Our drone's battery slides in from the tail. This lid closes its case for good and also locks the pack in the aircraft.

Millimetres: x from the centreline, y from the pack's front end, z from the case's rim. The case is 28.4 wide and 81 long, with 1.1 walls and 1.8 corners; the cell's top is at z 0.1. In the middle of the case's front wall, a socket fills a notch 11.1 wide that is open at the rim. In the aircraft a ceiling lies at z 3.8, with a slot 13.2 wide from y 51 aft. The tail wall spans y 70.7 to 72. Its door is 13.2 wide up to z 7.1; below that, its corners are cut from (±14.6, 0.7) to (±11.5, 3.8).

The pack must refuse to enter upside down. A thumb outside the tail should free it with less than 8 N. UL 94 V-0 applies, and the cell may not be exposed. Volume: 100,000 a year.

A latch cut out of the roof would leave a gap over the cell. So the roof stays closed, and the latch stands above it as a separate tongue, rooted at y 54 and running through the aircraft's slot and door.

The tongue is 12.4 mm wide and 1.6 mm thick. Its barb stands 1.15 mm above the door's edge, just inside the tail wall. Bending it that far takes 4 to 5 N on the ribbed pad outside.

The upper corners are bevelled by 2.8 mm to match the door. Turned over, the case's square corners meet the door's cut ones and stop the pack.

PC-ABS rated V-0 at 1.1 mm or thinner meets the fire rule and is tough enough for the tongue. It is injection moulded with 1.1 mm walls, and one slide from the tail forms the gap under the tongue. Tabs inside the rim locate the lid's front end on the case for ultrasonic welding. With 0.07 mm of play over 12 mm of length, they let its tail end swing about 0.8 mm sideways, and nothing stops it from sliding aft. So the welding nest must hold lid and case in line at the tail, within 0.1 mm.

A flat rim would have no energy director to start the melt. So a ridge 0.4 mm high and 0.5 mm wide at its base runs along the middle of the wall all round, except for 12 mm over the socket.

CAD program (CadQuery, mm):

```python
"""Battery lid. A closed lid. The latch stands outside it: the barb catches inside the tail, and the thumb presses the ribbed pad down.
The origin is the aircraft's: the pack's front end lies at y = -24, and the case's rim at z = 21.5."""

import math
import cadquery as cq

WALL = 1.2
DRAFT = 1.0  # walls, degrees
TAIL = 48
PACK_HALF, PACK_Y, PACK_Z, PACK_WALL, PACK_SPLIT = 14.2, (-24, 57), (9.5, 25), 1.1, 21.5
PACK_BEVEL, GRIP_RIBS = 2.8, (50.5, 52.5, 54.5)  # the lid's bevels and the door's refuse a pack that is upside down; ribs on the latch's pad for the thumb
CELL_Y = -4.8
LATCH_HALF = 6.2
LATCH_THICK = 1.6
LATCH_ROOT = 30
LATCH_TIP = 54.5
LATCH_Z = (26.15, 26.9, 27.8)  # its underside at the root, in the door and at the tip
BARB_Y = 46.45
BARB_TOP = 29.75
SOCKET_HALF = 5.5
RIDGE_WIDTH, RIDGE_HEIGHT, RIDGE_FLANK = 0.5, 0.4, 30  # the rim's energy director: its base, its height and the lean of its flanks, degrees


def prism(x0, x1, y0, y1, z0, z1, r=0, draft=DRAFT, inset=0):
    """The rectangle, with corners of radius r and drawn inset, at z0, drawn out to z1 and narrowing that way by the draft."""
    lean = math.tan(math.radians(draft)) * abs(z1 - z0)

    def section(inset):
        sketch = cq.Sketch().rect(x1 - x0 - 2 * inset, y1 - y0 - 2 * inset)
        return sketch.vertices().fillet(r - inset).reset() if r else sketch

    return (
        cq.Workplane("XY", origin=((x0 + x1) / 2, (y0 + y1) / 2, z0))
        .placeSketch(section(inset), section(inset + lean).moved(cq.Location((0, 0, z1 - z0))))
        .loft(ruled=True)
    )


def across(corners, half=70):
    """A side view (y, z), drawn out across x."""
    return cq.Workplane("YZ").polyline(corners).close().extrude(half, both=True)


def bevels(inset=0):
    """The room under the lid's two bevels, which lie inset."""
    shift = inset * math.sqrt(2)
    half = [
        (PACK_HALF + 2, 0),
        (PACK_HALF + 2, PACK_Z[1] - PACK_BEVEL - 2 - shift),
        (PACK_HALF - PACK_BEVEL - 3 - shift, PACK_Z[1] + 3),
    ]
    corners = half + [(-x, z) for x, z in reversed(half)]
    return cq.Workplane("XZ").polyline(corners).close().extrude(70, both=True)


def pack_body(inset=0):
    """The case from its seam to its roof, or with inset its room."""
    return (
        prism(-PACK_HALF, PACK_HALF, *PACK_Y, PACK_SPLIT - inset, PACK_Z[1] - inset, r=1.8, inset=inset)
        .faces(">Z").edges().fillet(max(1 - inset, 0.3))
        .intersect(bevels(inset))
    )


def latch_gap():
    """The side view (y, z) of the room between the lid's roof and the tongue. It opens toward the tail."""
    (root, door, tip), end = LATCH_Z, PACK_Y[1] + 20
    floor = [(end, PACK_Z[1] - 0.3), (LATCH_ROOT, PACK_Z[1] + 0.2)]
    return [*floor, (LATCH_ROOT, root), (TAIL, door), (LATCH_TIP, tip), (end, tip + 0.6)]


top, under, (root, door, tip) = PACK_Z[1], PACK_Z[1] - PACK_WALL, [z + LATCH_THICK for z in LATCH_Z]
tongue = [
    (LATCH_ROOT - 2.4, top - 0.2),
    (PACK_Y[1] - 2, top - 0.2),
    (PACK_Y[1] - 2, top + 0.2),
    (LATCH_TIP, top + 0.2),
    (LATCH_TIP, tip),
    (TAIL, door),
    (LATCH_ROOT - 1.6, root - 0.05),
]
barb = [(BARB_Y - 4.5, door - 0.4), (BARB_Y, door - 0.4), (BARB_Y, BARB_TOP), (BARB_Y - 0.5, BARB_TOP)]

lid = (
    pack_body()
    .union(across(tongue, LATCH_HALF).cut(across(latch_gap())))
    .cut(pack_body(PACK_WALL))
    .union(across(barb, LATCH_HALF - 2))
)
for y in GRIP_RIBS:
    z = tip - (LATCH_TIP - y + 0.7) * (tip - door) / (LATCH_TIP - TAIL)
    lid = lid.union(prism(1 - LATCH_HALF, LATCH_HALF - 1, y - 1.3, y - 0.1, z - 0.2, z + 0.4, r=0.5, draft=15))

# tabs that locate its front end for welding
x, y = PACK_HALF - PACK_WALL - 0.08, PACK_Y[0] + PACK_WALL + 0.08
for tab, wall in (
    ((x - 1, x, y + 3, CELL_Y - 3), (x - 0.1, x + 0.5, y + 3, CELL_Y - 3)),
    ((7.5, 10.5, y, y + 1), (7.5, 10.5, y - 0.5, y + 0.1)),
):
    locator = (
        prism(*tab, under + 0.2, PACK_SPLIT - 1.2, draft=0.5)
        .union(prism(*wall, under + 0.2, PACK_SPLIT, draft=0.5))
        .intersect(bevels(WALL / 4))
    )
    lid = lid.union(locator).union(locator.mirror("YZ"))

# the energy director runs along the middle of the rim, and stops short of the socket
ridge, inside = [
    prism(
        -PACK_HALF, PACK_HALF, *PACK_Y, PACK_SPLIT, PACK_SPLIT - RIDGE_HEIGHT,
        r=1.8, draft=way * RIDGE_FLANK, inset=(PACK_WALL - way * RIDGE_WIDTH) / 2,
    )
    for way in (1, -1)
]
gap = cq.Workplane("XY").box(2 * SOCKET_HALF + 1, 3, 2).translate((0, PACK_Y[0] + 0.5, PACK_SPLIT))
lid = lid.union(ridge.cut(inside).cut(gap))

result = lid
```
